- Job: close the rear of a bomb disposal robot's hull against rain, and come out rearward while the arm's column stays bolted on.
- Datum: x forward from the middle axle, y from the centreline.
- Hull: outer faces at y ±220, rear face at x −665. Rails at y ±204.5 have M6 threads at x −590, −510, −465, −395 and −325.
- Front deck: begins at x −288; a rubber strip fills a 4 mm seam.
- Turret: axis at x −290. A 230 mm neck turns through the deck; a felt ring, 238 to 249 mm across, rubs on its top.
- Connector panel above: needs an opening from x −602 to −532, y ±185. It has 6.6 mm holes at x −616 (y −120, −60, 0, 160) and x −518 (y ±40, ±120), where the deck must be pulled up to it.
- Load: about 12 kg of mast, radio and panel.
- Need: 10 a year.

The deck has to leave without lifting the column, so it ends at x −292, just behind the turret's axis, and only half surrounds the neck. The cut-out has a diameter of 236 mm: 3 mm clear of the 230 mm neck all round, yet small enough to give the 238 mm felt ring a full track.

It is a flat plate of 4 mm 5052 aluminium, laser-cut, which needs no tooling. Ten 6.6 mm holes match the rails. The opening for the panel has 10 mm corner radii.

Screws at the rails alone would leave the long edges of that opening free to sag away from the panel. Eight 6 mm holes therefore take clinch studs, which pull the sheet up on both sides of it. Their heads sink flush, so nothing stands out below, and nobody has to hold a screw from inside the closed hull.

CAD program (CadQuery, mm):

```python
"""Rear deck."""

import cadquery as cq

CLEAR = {3: 3.4, 4: 4.5, 5: 5.5, 6: 6.6, 8: 9, 10: 11, 12: 13.5}  # ISO 273
HULL_HALF = 220
SIDE_T = 8
COVER_T = 4
HULL_IN = HULL_HALF - SIDE_T
REAR = -665
RAIL = 15
RAIL_Y = HULL_IN - RAIL / 2
TRAY_SCREWS_X, DECK_SCREWS_X = (-590, -510), [-465 + 70 * k for k in range(9)]
SEAM = 4
DECK_HOLE = 236
TRAY_WINDOW = (-602, -532, 185)
RADIO_AT = (-640, 80)
RADIO_FEET = (24, 80)
RADIO_STUDS = [(RADIO_AT[0] + RADIO_FEET[0], RADIO_AT[1] + s * RADIO_FEET[1]) for s in (-1, 1)]  # these also hold the radio's front feet
PANEL_STUDS = [(RADIO_STUDS[0][0], y) for y in (-120, -60)] + [(-518, y) for y in (-120, -40, 40, 120)]  # draw the deck up to the panel along its window
TURRET_X = -290


def holes(points, d):
    """Cutters for round holes through the deck."""
    return cq.Workplane("XY").pushPoints(points).circle(d / 2).extrude(COVER_T)


def tray_window():
    back, front, half = TRAY_WINDOW
    return (
        cq.Workplane("XY")
        .center((back + front) / 2, 0)
        .rect(front - back, 2 * half)
        .extrude(COVER_T)
        .edges("|Z")
        .fillet(10)
    )


start = REAR
end = TURRET_X - SEAM / 2
screws = [(x, s * RAIL_Y) for x in (*TRAY_SCREWS_X, *DECK_SCREWS_X) if start < x < end for s in (-1, 1)]

deck = (
    cq.Workplane("XY", origin=(start, 0, 0))
    .box(end - start, 2 * HULL_HALF, COVER_T, centered=(False, True, False))
    .cut(holes([(TURRET_X, 0)], DECK_HOLE))
    .cut(tray_window())
    .cut(holes(PANEL_STUDS + RADIO_STUDS, 6))
    .cut(holes(screws, CLEAR[6]))
)

result = deck
```
